- Closes a vacuum cup on a bonder's lid. The press and its heater are built on it in the open, then lowered in. 25 a year.
- Datum: cup axis; z 0 is the cup's rim.
- Cup: bore 176, outside 184, with a 2 mm lead-in cone.
- Lid: z −52, M5 threads at radius 99, at 30°, 150°, 210° and 330°.
- Six 12 mm pillars at radius 101.2, from 0°; a drum of inside radius 107.2 surrounds all.
- Ram: its 74 mm foot passes through from above. Its 108 mm flange then seals on top, on a ring of 78 mm bore, with six M4 at radius 48.5, from 0°.
- Feedthroughs: M16, face-sealed on top, radius 72, at 340°, 155° and 225°.
- On top: M3 at radius 61 and 85, 28°, and at x ±14, y 82; M4 at radius 83, 55°. Below: M4 at radius 66, 110°.
- Load: 24,300 mm² × 0.1 MPa = 2.4 kN inward; 0.01 MPa outward at most. Up to 150 °C.

Air pressure holds this roof on its cup. Only the slight overpressure lifts it, 24,300 × 0.01 = 243 N, so four M5 screws are enough. They pass through ears, outside the cup, and so need no seals. The ears stand between the pillars and end at radius 106, just inside the drum.

It is turned from 304L, which is clean in vacuum, then drilled, its ears milled, and electropolished.

A 7 mm spigot, 0.1 mm smaller than the bore, centres the roof. Its groove squeezes a 2.5 mm O-ring radially by 22%, so the seal doesn't depend on how tight the screws are.

The 75 mm opening lets the ram's foot through and still leaves a land for the flange's 78 mm seal.

A solid disc 10 mm thick would see about 1.24 × 0.1 × (88/10)² = 10 MPa, and the opening roughly doubles that at its edge. The thickness is needed for the threads: the small ones are blind and leave at least 2 mm of tight metal.

CAD program (OpenSCAD, mm):

```openscad
// Cup roof.

$fn = 96;
FINE = 240;  // facets of the large diameters
eps = 0.01;

SIDES = [-1, 1];
MIDDLE = [[0, 0]];

function polar(radius, angles) = [for (a = angles) radius * [cos(a), sin(a)]];
function bolt_circle(radius, count, start = 0) =
    polar(radius, [for (k = [0 : count - 1]) start + 360 * k / count]);
function both_sides(points) = [for (side = SIDES, p = points) [side * p[0], p[1]]];

// M5 cap screw
CAP_HEAD = 8.5;
CLEAR = 5.5;

VACUUM_SQUEEZE = 0.22;
CUT_OUT_SCREWS = both_sides([[12, 0]]);
CUP_BORE = 176;
CUP_D = 184;
ROOF_T = 10;
ROOF_BORE = 75;
ROOF_SPIGOT_L = 7;
ROOF_SEAL_DROP = 13.5;
ROOF_EAR_ANGLES = [30, 150, 210, 330];
ROOF_EAR_R = 106;
ROOF_EAR_W = 18;
ROOF_EAR_FILLET = 9;
ROOF_SCREW_SINK = 4;
ROOF_SCREWS = polar(99, ROOF_EAR_ANGLES);
ROOF_BOND = polar(66, [110]);
ROOF_FEEDS = polar(72, [340, 155, 225]);  // heater, thermocouple, high voltage
ROOF_CUT_OUT_ANGLE = 28;
ROOF_CUT_OUT_R = 73;
ROOF_EARTH = polar(83, [55]);
ROOF_TIES = both_sides([[14, 82]]);
FEED_THREAD = 16;
GLAND_SCREWS = bolt_circle(48.5, 6);
ROOF_SEAL_CORD = 2.5;

module bore(d, z0, z1, at = MIDDLE) {
    for (p = at)
        translate([p[0], p[1], z0])
            cylinder(d = d, h = z1 - z0);
}

// A section of [diameter, z] points, revolved about z.
module turned(points) {
    rotate_extrude($fn = FINE)
        polygon([for (p = points) [p[0] / 2, p[1]]]);
}

module ring(inside, outside, z0, z1) {
    turned([[inside, z0], [outside, z0], [outside, z1], [inside, z1]]);
}

// A clearance hole under the seat of a cap screw, with room for the head above it.
module counterbored(depth, room, at) {
    bore(CLEAR, -depth, eps, at);
    bore(CAP_HEAD + 1, 0, room, at);
}

module piston_groove(d, cord, z, squeeze) {
    ring(d - 2 * (1 - squeeze) * cord, d + 1, z - 0.65 * cord, z + 0.65 * cord);
}

module outline() {
    // Fillets only the inner corners, where the ears meet the disc
    offset(r = -ROOF_EAR_FILLET)
        offset(delta = ROOF_EAR_FILLET)
            union() {
                intersection() {
                    union() {
                        for (angle = [ROOF_EAR_ANGLES[0], ROOF_EAR_ANGLES[1]])
                            rotate(angle)
                                square([2 * ROOF_EAR_R + 2, ROOF_EAR_W], center = true);
                    }
                    circle(ROOF_EAR_R, $fn = FINE);
                }
                circle(d = CUP_D, $fn = FINE);
            }
}

// Carries ram, top heater and feedthroughs, which are built and wired on it in the open; its spigot seals in the cup.
// Here z = 0 is the roof's top, 10 mm above the cup's rim
spigot = -ROOF_T - ROOF_SPIGOT_L;

module roof() {
    difference() {
        union() {
            translate([0, 0, -ROOF_T])
                linear_extrude(ROOF_T)
                    outline();
            turned([
                [CUP_BORE - 10, -ROOF_T + eps],
                [CUP_BORE - 0.1, -ROOF_T + eps],
                [CUP_BORE - 0.1, spigot + 0.5],
                [CUP_BORE - 1.1, spigot],
                [CUP_BORE - 10, spigot]
            ]);
        }
        piston_groove(CUP_BORE, ROOF_SEAL_CORD, -ROOF_SEAL_DROP, VACUUM_SQUEEZE);
        bore(ROOF_BORE, -ROOF_T - eps, eps, $fn = FINE);
        translate([0, 0, -ROOF_SCREW_SINK])
            counterbored(ROOF_T, ROOF_T, ROOF_SCREWS);
        bore(FEED_THREAD, -ROOF_T - eps, eps, ROOF_FEEDS);
        bore(4, -7, eps, concat(GLAND_SCREWS, ROOF_EARTH));
        bore(4, -ROOF_T - eps, 8 - ROOF_T, ROOF_BOND);
        bore(3, -7, eps, ROOF_TIES);
        rotate(ROOF_CUT_OUT_ANGLE)
            translate([ROOF_CUT_OUT_R, 0, 0])
                bore(3, -7, eps, CUT_OUT_SCREWS);
    }
}

roof();
```
